Between each two number rings of a pipette's counter sits a small pinion that carries one digit per turn. It must turn only then, and be locked by the upper ring the rest of the time.

It runs on a fixed 1.5 mm axle, 11.2 mm from the rings' axis. Zero is the foot of its place, which is 7 mm high; another pinion follows directly above. The slot is 8.6 mm wide.

Lower ring: plain rim of 8.55 mm radius up to 2.5 mm, then 20 teeth of module 0.8, 20°, from 2.5 to 3.9 mm. Upper ring: two teeth of the same gear from 4.2 to 5.7 mm; above that a plain rim of 8.55 mm radius, with one notch between the two teeth, up to 7.4 mm. A carry advances the lower ring by two teeth.

The load is a light dial torque, in dry air. We use two per pipette, so 40,000 a year.

The pinion needs two kinds of teeth: some that mesh with both rings, and some that the upper rim can lock. Eight teeth of module 0.8 give a pitch radius of 3.2 mm, which fits the axis distance, and a tip diameter of 8 mm in the 8.6 mm slot.

All eight teeth stand from 3 to 5.3 mm, where they reach the lower ring's gear and the upper ring's two teeth but neither plain rim. From 5.3 to 6.9 mm only every other tooth goes on. Two of these long teeth straddle the upper rim, so the pinion cannot turn. When the notch comes round, one passes through it and the pinion makes a quarter turn, two teeth.

Below the teeth there is only a slim hub of about 1.8 mm radius, clear of the lower rim at 2.65 mm. The bore is 1.66 mm for free running. I mould it in PA6, tough in small teeth and a good dry partner on a steel axle.

CAD program (OpenSCAD, mm):

```openscad
// Carry pinion.

$fn = 96;

PLAY = 0.1;
RING_PITCH = 7;
COUNTER_M = 0.8;
CARRY_TEETH = 8;
PIN_D = 1.5;
MESH_Z = 3;
MESH_H = 2.3;
CARRY_R = COUNTER_M * (CARRY_TEETH / 2 + 1);
eps = 0.01;

function polar(r, angle) = r * [cos(angle), sin(angle)];

function involute(angle) = tan(angle) * 180 / PI - angle;

// Points along the arc from a through b to c.
function arc(a, b, c, steps = 12) =
    let (
        u = b - a,
        v = c - a,
        centre = a + [v.y * (u * u) - u.y * (v * v), u.x * (v * v) - v.x * (u * u)] / (2 * cross(u, v)),
        p = a - centre,
        q = c - centre,
        start = atan2(p.y, p.x),
        sweep = atan2(cross(p, q), p * q)
    )
    [for (i = [0:steps]) centre + polar(norm(p), start + sweep * i / steps)];

// An involute gear's outline, with all its teeth or only those at the given angles.
module gear(mod, teeth, tip_r, angles = undef, backlash = 0.16, pressure_angle = 20) {
    pitch_r = mod * teeth / 2;
    base_r = pitch_r * cos(pressure_angle);
    root_r = pitch_r - 1.25 * mod;
    half = [for (r = [base_r, pitch_r, tip_r])
        (90 - backlash * 180 / PI) / teeth + involute(pressure_angle) - involute(acos(min(1, base_r / r)))];
    flank = arc(polar(base_r, half[0]), polar(pitch_r, half[1]), polar(tip_r, half[2]));
    last = len(flank) - 1;

    circle(root_r);
    for (angle = is_undef(angles) ? [for (i = [0:teeth - 1]) 360 * i / teeth] : angles)
        rotate(angle)
            polygon(concat(
                [[0, 0]],
                [for (p = flank) [p.x, -p.y]],
                [for (i = [last:-1:0]) flank[i]]
            ));
}

top = RING_PITCH - PLAY;

// every other tooth is long
difference() {
    union() {
        cylinder(r1 = 1.8, r2 = 1.9, h = top);
        translate([0, 0, MESH_Z]) {
            linear_extrude(MESH_H)
                gear(COUNTER_M, CARRY_TEETH, CARRY_R);
            linear_extrude(top - MESH_Z)
                gear(COUNTER_M, CARRY_TEETH, CARRY_R, [45:90:315]);
        }
    }
    translate([0, 0, -eps])
        cylinder(r = PIN_D / 2 + 0.08, h = top + 2 * eps);
}
```
